Behind a motor's twelve coils, four bare copper rings join the windings. This part holds them apart. Heights are from the coil end caps' rims; angles are from one tooth.

- Rims: a flat square to each tooth, 52 to 53.5 from the axis, notched 2 wide and 2.5 deep at 8° past every tooth (30° pitch), and likewise where the coil wires come out.
- Rings: strip 0.8 x 2 on edge, radii 42.4, 45.2, 48 and 50.8, undersides at 1.5. Wires cross to them at 6.5.
- Coil wires rise at radius 53.4, at -8° and +1° from each tooth.
- An earthed hub 60 across passes through. An earth screw and lug at radius 35.5 lie within 130° to 170° and reach down to 2.5.
- A socket stands at 5.7 on two 1.9 mm pegs, at x = 36, y = -3 and -10. Three 1.9 mm leads reach it at radii 33, 36 and 39.
- 360 V; 4 mm of creepage between rings; hot winding; 12,000 a year.

The rings need a long surface path in little height, so each lies in its own groove, 1.1 wide and 4.2 deep. The strip ends 2.2 mm below the walls. From a tab that stands up out of one ring, over the wall and down to the next, is about 4 mm.

The grooves' floor is 1.5 thick and rests on the end caps. Four tongues drop into their notches, which centre and clock the part. The rim is notched at all 24 coil wires.

Inside the grooves, a shelf level with the wall tops carries the socket and the three leads, so they cross without a step. Its 62 bore clears the hub. It is cut away from 125° to 178° for the earth screw and lug. Two combs, 4 high, keep the leads in their lanes.

PBT-GF30 V0 insulates and resists flame beside the winding. Moulding makes the grooves, tongues and combs in one shot.

The model, in build123d:

```python
"""Ring carrier. Four grooves on a floor that lies on the tooth insulators, and inside them a raised shelf for the leads and their socket."""

import math
from build123d import *

TEETH = 12
YOKE_R = 52
TOOTH_PITCH = 360 / TEETH
CHEEK_T = 1.5
CHEEK_NOTCH = (2, 2.5)
PEG_HOLE = 2
START_ANGLE, FINISH_ANGLE, TONGUE_ANGLE = -8, 1, 8  # from a tooth's middle: its coil's two ends, and the carrier's tongue
CARRIER_T = 1.5
CARRIER_H = 5.7
CARRIER_BORE = 62
CARRIER_D = 109
BUS_GROOVE = 1.1
BUS_R = {"U": 42.4, "V": 45.2, "W": 48, "Star": 50.8}
PHASE_PITCH = 3
PHASE_X = 36
PHASE_PEGS = [(PHASE_X, -3), (PHASE_X, -10)]
LEAD_D, COMB_ANGLES, COMB_H, SHELF_GAP = 1.9, (275, 316), 4, (125, 178)


def polar(radius, angle):
    return radius * math.cos(math.radians(angle)), radius * math.sin(math.radians(angle))


def outline(points, plane=Plane.XY):
    """A sketch through corners (x, y) or (x, y, radius)."""
    with BuildSketch(plane) as sketch:
        with BuildLine():
            Polyline([p[:2] for p in points], close=True)
        make_face()
        for radius in sorted({p[2] for p in points if len(p) > 2}):
            spots = [Vector(p[:2]) for p in points if p[2:] == (radius,)]
            fillet([v for v in sketch.vertices() if any((Vector(v) - s).length < 1e-4 for s in spots)], radius)
    return sketch.sketch


def section(points):
    """Half a section through the axis, as (radius, z), to be revolved."""
    return outline(points, Plane.XZ)


def ring_section(bore, diameter, z0, z1, edge=0):
    """Half the section of a ring, with its edges chamfered."""
    r0, r1 = bore / 2, diameter / 2
    if not edge:
        return section([(r0, z0), (r1, z0), (r1, z1), (r0, z1)])
    return section([(r0, z0 + edge), (r0 + edge, z0), (r1 - edge, z0), (r1, z0 + edge),
                    (r1, z1 - edge), (r1 - edge, z1), (r0 + edge, z1), (r0, z1 - edge)])


TOOTH_ANGLES = [k * TOOTH_PITCH for k in range(TEETH)]


def on_cheek(angle):
    """The middle of a tooth insulator's outer cheek, at that angle from the tooth."""
    x = YOKE_R + CHEEK_T / 2
    return x, x * math.tan(math.radians(angle))


COIL_ENDS = [(ring, tooth + angle) for k, tooth in enumerate(TOOTH_ANGLES) for ring, angle in (("UVW"[k % 3], START_ANGLE), ("Star", FINISH_ANGLE))]
CARRIER_WALL_R = BUS_R["U"] - BUS_GROOVE / 2 - CARRIER_T

bore, rim, inside, outside = CARRIER_BORE / 2, CARRIER_D / 2, CARRIER_WALL_R, BUS_R["Star"] + BUS_GROOVE / 2 + 1.3
notch_w, notch_h = CHEEK_NOTCH
with BuildPart() as carrier:
    revolve(section([(inside - 0.1, 0), (rim, 0), (rim, CARRIER_T), (outside + 0.05, CARRIER_T), (outside, CARRIER_H), (bore, CARRIER_H),
                     (bore, CARRIER_H - CARRIER_T), (inside - 0.15, CARRIER_H - CARRIER_T)]), Axis.Z)
    for r in BUS_R.values():
        half = BUS_GROOVE / 2
        revolve(section([(r - half, CARRIER_T), (r + half, CARRIER_T), (r + half + 0.05, CARRIER_H), (r - half - 0.05, CARRIER_H)]), Axis.Z, mode=Mode.SUBTRACT)
    # The shelf is open at the earth screw
    revolve(ring_section(CARRIER_BORE - 2, 2 * inside - 0.3, 0, CARRIER_H).rotate(Axis.Z, SHELF_GAP[0]), Axis.Z, SHELF_GAP[1] - SHELF_GAP[0], mode=Mode.SUBTRACT)
    # Open notches in the rim for the coil ends
    with Locations([Location(polar(outside + 0.15, angle), angle) for _, angle in COIL_ENDS]):
        Box(rim - outside, notch_w, 2 * CARRIER_T, align=(Align.MIN, Align.CENTER, Align.CENTER), mode=Mode.SUBTRACT)
    # Tongues that centre and clock it in the insulators' cheeks
    with PolarLocations(0, 4):
        with Locations(on_cheek(TONGUE_ANGLE)):
            Box(CHEEK_T - 0.2, notch_w - 0.2, notch_h - 0.5, align=(Align.CENTER, Align.CENTER, Align.MAX))
    # Combs that hold the three leads
    with BuildSketch(Plane.XY.offset(CARRIER_H)):
        with Locations([Location(polar(PHASE_X, angle), angle) for angle in COMB_ANGLES]):
            with GridLocations(PHASE_PITCH, 0, 4, 1):
                Rectangle(PHASE_PITCH - LEAD_D - 0.1, 2 * CARRIER_T)
    extrude(amount=COMB_H, taper=0.6)
    with Locations(PHASE_PEGS):
        Hole(PEG_HOLE / 2)

result = carrier.part
```
